Design the back plate that closes a filter-wheel housing and carries the wheel's motor. From the wheel's axis, with x right and y up, the housing has a 42 mm outer radius, a 70 mm cavity, a 48 mm wide foot ending 40 mm below the axis and a squared upper left corner; three M3 × 25 screws come through its 17 mm depth on a 38.5 mm radius at 70, 190 and 310°. The wheel turns 2 mm in front of the plate. Behind it sit a NEMA 11 motor (22 mm pilot, M2.5 threads 4.5 mm deep on a 23 mm square) and a detector block with M3 threads at (−19.3, −30.1) and (16.7, −20.1). A 10 mm beam passes at (6.7, −25.1), and an M5 × 0.5 sensor looks at the wheel at (7.5, 28). No other light may enter. The firm needs 300 a year.

With the wheel only 2 mm away, nothing may stand up from the front face. That sets the thickness: 6 mm of aluminium 6061-T6 can sink every screw head and still hold threads.

The motor's M2.5 heads lie in 3 mm deep counterbores over 3 mm of metal, so a 6 mm screw enters the motor by 3 mm. The two detector screws are countersunk flush.

The outline repeats the housing's, so the rims meet all round and the foot stands on the same base. The three housing screws thread into the plate through its full 6 mm, which saves nuts at the back.

A 22.1 mm bore takes the motor's pilot and centres the wheel in its housing. The beam gets a plain 10 mm hole. The sensor screws into an M5 × 0.5 thread, which sets its gap to the wheel and also blocks light. The plate is milled and anodised black.

CAD program (OpenSCAD, mm):

```openscad
// Wheel plate.

$fn = 192;
eps = 0.01;

SIDES = [-1, 1];
CLEAR = [[2.5, 2.9], [3, 3.4], [4, 4.5], [6, 6.6]];

function grid(dx, dy, z = 0) = [for (sx = SIDES, sy = SIDES) [sx * dx / 2, sy * dy / 2, z]];
function ring(radius, angles, z = 0) = [for (a = angles) [radius * cos(a), radius * sin(a), z]];

HERE = [[0, 0, 0]];
NEMA11 = [28, 23, 2.5];
PILOT_D = 22;
LIGHT_D = 10;
HOUSING_R = 42;
HOUSING_H = 17;
HOUSING_FOOT = 40;
FOOT_W = 48;
SHOULDER_R = 14;
WHEEL_PLATE_T = 6;
PLACE_R = 26;
LIGHT_ANGLE = 285;
INDEX_R = 29;
LIGHT = ring(PLACE_R, [LIGHT_ANGLE])[0];
INDEX = ring(INDEX_R, [LIGHT_ANGLE + 150])[0];
WHEEL_MOTOR_SCREWS = grid(NEMA11[1], NEMA11[1], 3 - WHEEL_PLATE_T);
HOUSING_SCREWS = ring(HOUSING_R - 3.5, [70, 190, 310], HOUSING_H);
DETECTOR_SCREWS = [LIGHT + [-26, -5, 0], LIGHT + [10, 5, 0]];

module rod(places, d, low, high) {
    for (p = places)
        translate(p + [0, 0, low])
            cylinder(d = d, h = high - low);
}

module drill(places, d, depth) {
    rod(places, d, -depth - eps, eps);
}

module counterbore(places, d, depth, head = 6, above = 30) {
    drill(places, lookup(d, CLEAR), depth);
    rod(places, head, 0, above);
}

// For ISO 10642 heads.
module countersink(places, d, depth) {
    sink = 1.13 * d;
    drill(places, lookup(d, CLEAR), depth);
    for (p = places)
        translate(p - [0, 0, sink])
            cylinder(r1 = 0, r2 = sink + eps, h = sink + eps);
}

// The housing's outline: round, with a foot and a squared upper left corner.
module housing_form(low, high) {
    translate([0, 0, low])
        linear_extrude(high - low)
            offset(r = -6.5) offset(delta = 6.5)
                difference() {
                    union() {
                        hull() {
                            circle(HOUSING_R);
                            translate([SHOULDER_R - HOUSING_R, HOUSING_R - SHOULDER_R])
                                circle(SHOULDER_R);
                        }
                        translate([-FOOT_W / 2, -HOUSING_FOOT])
                            square([FOOT_W, HOUSING_FOOT]);
                    }
                    translate([-FOOT_W / 2, -HOUSING_FOOT - HOUSING_R])
                        square([FOOT_W, HOUSING_R]);
                }
}

difference() {
    housing_form(-WHEEL_PLATE_T, 0);
    drill(HERE, PILOT_D + 0.1, WHEEL_PLATE_T);
    counterbore(WHEEL_MOTOR_SCREWS, 2.5, WHEEL_PLATE_T, head = 5.5);
    drill([LIGHT], LIGHT_D, WHEEL_PLATE_T);
    drill([INDEX], 5, WHEEL_PLATE_T);  // M5 x 0.5: the sensor's thread shuts light out
    drill(HOUSING_SCREWS, lookup(3, [[3, 3]]), HOUSING_H + WHEEL_PLATE_T);
    countersink(DETECTOR_SCREWS, 3, WHEEL_PLATE_T);
}
```
